A pull-out handle lets staff push a dead robot. It has two sliding legs; this is the leg, 4,000 a year.

Heights are from the floor with the handle stowed. The leg runs from z 157 to the roof of the grip at z 561.5, and rises 338 mm in use. It slides in a plain bush of 20 mm bore whose top is at z 526, inside a fixed outer tube of 22 mm bore.

A turned foot, made to suit your bore, fills the lowest 44 mm. A 3 mm pin holds it, fore and aft, at z 173. The foot also carries a spring plunger, 8 mm across, that points sideways at z 190.8. At the top a 3.5 mm tapping screw enters from the rear at z 555.5.

Worst load: 200 N fore or aft on the grip, shared by two legs, 365 mm above the bush when pulled right out. Hands touch the leg, and it must slide freely for years.

The bush fixes the outside at 20 mm, so only the wall is free. Pulled right out, the plunger's hole stands just above the bush, where the bending is almost greatest: 100 N × 363 mm = 36 N m. With a 1.5 mm wall, less the hole, that is 100 MPa, not counting the foot inside. Aluminium 6061-T6 yields at about 240 MPa or more.

The plunger points sideways and the push comes fore and aft, so its hole lies near the neutral axis and costs little strength.

The tube is sawn to 404.5 mm and drilled in a jig. The holes are 8.2 mm for the plunger and 3 mm for the foot's pin, each through both walls, and 2.8 mm through the rear wall only for the tapping screw. Anodising gives a hard, clean surface for the plain bush and for hands.

CAD program (CadQuery, mm):

```python
"""Handle tube. Its origin is the middle of its lower end, 157 above the floor with the handle stowed."""

import cadquery as cq

THIN_WALL = 2.5
TRAY_Z = 527
GRIP_Z = 543
GRIP_H = 21
BASE_Z = 99
BASE_T = 3
BASE_TOP = BASE_Z + BASE_T
PILOT = 2.8
TUBE_D = 20
TUBE_WALL = 1.5
SLEEVE_TOP = 495
PLUG_H = 15
FOOT_H = 40
GRIP_SCREW_Z = 555.5
GUIDE_FLANGE = (30, 1.5)
COLLAR_TOP = TRAY_Z - THIN_WALL
LOCK_D = 8
LOCK_PIN_D = 5
TUBE_Z, TUBE_TOP = BASE_TOP + PLUG_H + FOOT_H, GRIP_Z + GRIP_H - THIN_WALL
STROKE = SLEEVE_TOP - TUBE_Z
LOCK_Z = COLLAR_TOP + GUIDE_FLANGE[1] + LOCK_PIN_D / 2 + 0.3 - STROKE  # pulled right out, the pins spring out over the bushes' flanges
FOOT_PIN_Z = 16


def make_handle_tube():
    tube = cq.Workplane("XY").circle(TUBE_D / 2).circle(TUBE_D / 2 - TUBE_WALL).extrude(TUBE_TOP - TUBE_Z)
    lock_holes = cq.Workplane("YZ").center(0, LOCK_Z - TUBE_Z).circle((LOCK_D + 0.2) / 2).extrude(TUBE_D, both=True)
    foot_pin_holes = cq.Workplane("XZ").center(0, FOOT_PIN_Z).circle(3 / 2).extrude(TUBE_D, both=True)
    grip_screw_hole = cq.Workplane("XZ").center(0, GRIP_SCREW_Z - TUBE_Z).circle(PILOT / 2).extrude(-TUBE_D)
    return tube.cut(lock_holes).cut(foot_pin_holes).cut(grip_screw_hole)


result = make_handle_tube()
```
